Under the overhanging end of a steel strip table, this rib keeps the 19 mm top square to the upright plate along its rear edge. The top reaches 211 mm forward from that plate, which at the rib's place goes 94.7 mm below the top's underside, and M8 screw heads stand under the top 52 mm to one side of the rib's plane and 61 mm to the other. Guides above weigh about 200 N, centred 110 mm out, a hand may lean on the front edge with 300 N, and 30 ribs a year go into dry workshops.

At the root the moment is 300 N x 0.211 m + 200 N x 0.11 m = 85 N m. A rib 90 mm deep and 9.53 mm thick carries it at 6.6 N/mm², so the top stays square rather than merely whole.

Laser-cut S235 plate is enough, welded to the top and to the upright plate.

The depth of 90 mm stops 4.7 mm above the upright plate's lower edge, which leaves a ledge for the end of the weld. The outline follows the moment: from a 15 mm flat at the bottom it slopes up to a 15 mm high toe, 196 mm out. The toe ends 15 mm behind the table's front edge, where a hand may grip.

The screw heads on both sides are far enough off for a key, so the rib needs no notches.

The model, in CadQuery:

```python
"""Tip gusset."""

import cadquery as cq


def extent(pair):
    return pair[1] - pair[0]


PL8 = 7.94
PL10 = 9.53
STRIP_X = 188  # to the middle of the strip from the machine's front plate, which stands 78 behind the upright plate's front face
LIFT_PAD_T = 9
SLIDE_X = (LIFT_PAD_T + 30, 70)
TABLE_X = (SLIDE_X[1] + PL8 - STRIP_X, 101)
TIP_GUSSET_H = 90


def gusset(height):
    reach, toe = extent(TABLE_X) - 15, 15
    return (
        cq.Workplane("XZ")
        .polyline([(0, 0), (0, -height), (toe, -height), (reach, -toe), (reach, 0)])
        .close()
        .extrude(PL10 / 2, both=True)
    )


result = gusset(TIP_GUSSET_H)
```
